The closed end of a 160 bar hydraulic cylinder, which also hangs the cylinder on its pin. Needed: 200 a year.

Distances in mm along the cylinder from the pin's axis:
- Pin: 19.95 diameter, held in two lugs with 29 between them. The lugs' noses reach 18 towards the barrel, and the plate behind the eye lies 22 the other way.
- Barrel: rear end at 26, outside diameter 60, bored 50.6 there. It is welded on and must be tight.
- The piston stops against this piece at 32.
- Force: 31.4 kN pushing, 23.6 kN pulling.
- The machine part at the rod's end tips by up to 1.15 degrees in the plane of pin and cylinder. The cylinder must follow without bending its rod.
- Painted, outdoors, with mud about.

It is turned from S355 bar, because it gets welded to the barrel. The eye begins as a 40 mm ball end on the lathe; then two flats are milled to 26 mm and the pin's hole is bored. That avoids a separate eye and its weld.

The hole is 20.5 mm. On a 19.95 mm pin and over 26 mm of width it rocks by 1.2 degrees, just more than the tipping asked for. The flats leave 1.5 mm to each lug.

The section beside the pin is 428 mm2, so pulling gives 23,600 / 428 = 55 MPa. Pushing presses the pin's seat with 31,400 / (20 x 26) = 60 MPa.

At the other end a 60 mm shoulder meets the barrel, and a 50.5 mm spigot centres it and ends at 32 mm as the piston's stop. A 2 mm chamfer on the shoulder makes the weld's groove.

The model, in FreeCAD:

```python
"""Cylinder base."""

import FreeCAD as App
import Part
from FreeCAD import Vector

SIDES = (1, -1)  # right, left
EYE_D = 40
EYE_W = 26
EYE_BORE = 20.5  # the eye rocks on its pin as the machine part at the rod's end tips
BARREL_D = 60
BASE_SHOULDER = 20
BARREL_START = 26
CHAMBER_FLOOR = 32
SPIGOT_FIT = 0.1
RUN_OUT_D = 50.6


def rims(part, radius, *heights):
    """The circular edges of that radius at those heights."""
    circles = [e for e in part.Edges if not e.Degenerated and isinstance(e.Curve, Part.Circle)]
    return [e for e in circles if abs(e.Curve.Radius - radius) < 0.001 and any(abs(e.Curve.Center.z - z) < 0.001 for z in heights)]


def eye_flats(start, end):
    """What is milled off a ball end to leave an eye, and the bore for its pin."""
    flats = [
        Part.makeBox(EYE_W, 2 * EYE_D, end - start, Vector(s * EYE_W - EYE_W / 2, -EYE_D, start))
        for s in SIDES
    ]
    bore = Part.makeCylinder(EYE_BORE / 2, 2 * EYE_W, Vector(-EYE_W, 0, 0), Vector(1, 0, 0))
    return bore.multiFuse(flats)


waste = eye_flats(-EYE_D, BASE_SHOULDER)
ball = Part.makeSphere(EYE_D / 2)
neck = Part.makeCylinder(EYE_D / 2, BASE_SHOULDER)
shoulder = Vector(0, 0, BASE_SHOULDER)
barrel = Part.makeCylinder(BARREL_D / 2, BARREL_START - BASE_SHOULDER, shoulder)
spigot = Part.makeCylinder((RUN_OUT_D - SPIGOT_FIT) / 2, CHAMBER_FLOOR - BASE_SHOULDER, shoulder)
base = ball.fuse(neck).fuse(barrel).fuse(spigot).removeSplitter()
base = base.makeChamfer(2, rims(base, BARREL_D / 2, BARREL_START))  # weld groove
base = base.makeChamfer(1, rims(base, (RUN_OUT_D - SPIGOT_FIT) / 2, CHAMBER_FLOOR))
base = base.cut(waste).removeSplitter()

result = base
Part.show(result)
```
